Requirements for the stiff core of a removable cover panel, on the outside of an auditorium chair's left side. Foam and cloth go over it. x is forward from the foot's middle, z up from the floor, in mm.

- Finished outline: rear (−91, 28), (−91, 220), (−189, 545), (−208, 700), blended R550 and R200; front R3100 about (3181, −240); top R780 about (115, −128), under a fixed arm. Cloth takes 1 mm at the edges and under the arm.
- Behind it are wooden edge strips, 12 thick, centred 7 inside the outline: rear from z 28 to 584, top from x −174 to 74, front from z 29 to 642.
- From the strips to the finished face: 14, with 5 of it for foam and cloth.
- Below, a steel foot cover reaches up to z 27. Inside it are 177 of length, 10.8 of depth from the strips' face, and a floor plate with its top at z 10.
- Service staff pull the panel off and refit it, with no fixing in sight.
- It carries only knocks.
- 2,000 a year.

The panel carries little but must stay flat and come off often. I rout it from 9 mm plywood, which fills the depth left under foam and cloth.

Screws would show, so it hangs on fir-tree clips pressed through eight 4.2 mm holes into the strips. The holes lie 20 mm from each strip's ends, with one more in the middle of the two long strips, so no long edge is left free to gape.

A 156 mm wide tongue reaches down to z 12, behind the foot cover. The cover overlaps it by 15 mm and keeps the lower edge from being kicked outward. It has to come off before the panel does.

The tongue stops 2 mm above the floor plate, and the top edge has 0.5 mm of play under the arm's cloth, so the panel goes on without binding. The tongue's corners are rounded to 6 mm, inside and out, which a router cutter can follow.

The part in CadQuery (millimetres):

```python
"""Outer cheek, drawn flat: x is forward, y is the height above the floor, and z runs from the foam's face to the strips."""

from math import asin, cos, sin, tan
import cadquery as cq

SIDE_BOTTOM = 28
REAR_EDGE = [(-91, 0), (-91, 220, 550), (-189, 545, 200), (-208, 700)]
FRONT_CENTRE, FRONT_R = (3181, -240), 3100
ARCH_CENTRE, ARCH_R = (115, -128), 780
CLOTH = 1  # its thickness, at the edges and under the arm
CHEEK = 9
STRIP = 12
REAR_STRIP_TOP, FRONT_STRIP_TOP, TOP_STRIP_X = 584, 642, (-174, 74)
CLIP_D = 4.2
CLIP_END = 20
TONGUE_W = 156  # an outer cheek's tongue reaches down behind the foot cover
CHEEK_PLAY = (2, 0.5)  # under the tongue, and under the arm
ANCHOR_T = 10


def rear_edge(inset, bottom, top):
    """The rear edge with its rounded corners, moved inward, between two heights."""
    points = [cq.Vector(*c[:2]) for c in REAR_EDGE]
    ways = [(b - a).normalized() for a, b in zip(points, points[1:])]
    inward = [cq.Vector(way.y, -way.x) * inset for way in ways]

    def at_height(i, y):
        start = points[i] + inward[i]
        return start + ways[i] * ((y - start.y) / ways[i].y)

    start = at_height(0, bottom)
    edge = cq.Workplane("XY").moveTo(start.x, start.y)
    for i, (_, _, radius) in enumerate(REAR_EDGE[1:-1]):
        tangent = radius * tan(ways[i].getAngle(ways[i + 1]) / 2)
        a = points[i + 1] - ways[i] * tangent + inward[i]
        b = points[i + 1] + ways[i + 1] * tangent + inward[i + 1]
        edge = edge.lineTo(a.x, a.y).tangentArcPoint((b.x, b.y), relative=False)
    end = at_height(-1, top)
    return edge.lineTo(end.x, end.y)


def elevation(inset, below_arch):
    """The side between its rear and front edges, under the arch."""
    top = REAR_EDGE[-1][1]
    side = (
        rear_edge(inset, SIDE_BOTTOM, top)
        .lineTo(300, top)
        .lineTo(300, SIDE_BOTTOM)
        .close()
        .extrude(CHEEK)
    )
    front = cq.Workplane("XY").center(*FRONT_CENTRE).circle(FRONT_R + inset).extrude(CHEEK)
    arch = cq.Workplane("XY").center(*ARCH_CENTRE).circle(ARCH_R - below_arch).extrude(CHEEK)
    return side.cut(front).intersect(arch)


def on_arch(x, inset):
    """A place on the arch."""
    angle = asin((x - ARCH_CENTRE[0]) / ARCH_R)
    r = ARCH_R - inset
    return cq.Vector(ARCH_CENTRE[0] + r * sin(angle), ARCH_CENTRE[1] + r * cos(angle))


def on_front(y, inset):
    """A place on the front edge."""
    angle = asin((y - FRONT_CENTRE[1]) / FRONT_R)
    r = FRONT_R + inset
    return cq.Vector(FRONT_CENTRE[0] - r * cos(angle), FRONT_CENTRE[1] + r * sin(angle))


def arc(on, start, end, inset):
    return cq.Edge.makeThreePointArc(*[on(at, inset) for at in (start, (start + end) / 2, end)])


def clip_points(path):
    """Near each end of a strip, and in the middle of a long one."""
    length = path.Length()
    along = [CLIP_END, *[length / 2] * (length > 400), length - CLIP_END]
    return [(p.x, p.y) for p in (path.positionAt(at / length) for at in along)]


def clips():
    """In the rear, top and front strips."""
    inset = CLOTH + STRIP / 2
    paths = (
        rear_edge(inset, SIDE_BOTTOM, REAR_STRIP_TOP).wire().val(),
        arc(on_arch, *TOP_STRIP_X, inset),
        arc(on_front, SIDE_BOTTOM + 1, FRONT_STRIP_TOP, inset),
    )
    return [point for path in paths for point in clip_points(path)]


tongue = (
    cq.Workplane("XY")
    .box(TONGUE_W, SIDE_BOTTOM, CHEEK, centered=(True, False, False))
    .translate((0, ANCHOR_T + CHEEK_PLAY[0], 0))
)

cheek = (
    elevation(CLOTH, CLOTH + CHEEK_PLAY[1])
    .union(tongue)
    .edges("|Z")
    .edges(cq.selectors.BoxSelector((-TONGUE_W / 2 - 1, 0, -1), (TONGUE_W / 2 + 1, SIDE_BOTTOM + 1, CHEEK + 1)))
    .fillet(6)
    .cut(cq.Workplane("XY").pushPoints(clips()).circle(CLIP_D / 2).extrude(CHEEK))
)

result = cheek
```
